- Closes the gap where a sensor mast passes through the sheet-metal hood of an indoor vehicle.
- The mast is a 40 mm square tube with 6 mm corner radii. The hood's hole is 46 mm square, on the same axis.
- The hood's top is flat and painted there.
- The mast sways by a fraction of a millimetre when the vehicle brakes, and must not lean on the hood.
- Dust and dropped screws have to stay out of the electronics below.
- It is fitted from above while the mast's top is still bare.
- 150 a year; it sees daylight and cleaning cloths.

The 3 mm gap round the mast must be covered without tying mast and hood together. A soft, flat ring does both. EPDM stands up to light and cleaning.

I cut it from 2 mm sheet, thin enough to give when the mast sways. The inner opening is the tube's own outline, 40 mm square with 6 mm corners, so it touches all round without being stretched.

Outside it is 58 mm square, which laps 6 mm over the hood on every side. That is enough for a line of glue, and it hides the edge of the hole. The outer corners have a radius of 10 mm, because square rubber corners lift first when wiped.

The ring needs no slit: it slides down over the bare mast before the sensors go on.

CAD program (build123d, mm):

```python
"""Mast collar."""

from build123d import *

MAST_W = 40
MAST_R = 6
MAST_COLLAR_W = 58
MAST_COLLAR_T = 2
CUT = Mode.SUBTRACT


def slab(w, h, z0, z1, r=0, at=((0, 0),), on=Plane.XY, mode=Mode.ADD):
    with BuildSketch(on.offset(z0)) as outline, Locations(*at):
        RectangleRounded(w, h, r) if r else Rectangle(w, h)
    extrude(outline.sketch, z1 - z0, mode=mode)


with BuildPart() as collar:
    slab(MAST_COLLAR_W, MAST_COLLAR_W, 0, MAST_COLLAR_T, 10)
    slab(MAST_W, MAST_W, 0, MAST_COLLAR_T, MAST_R, mode=CUT)

result = collar.part
```
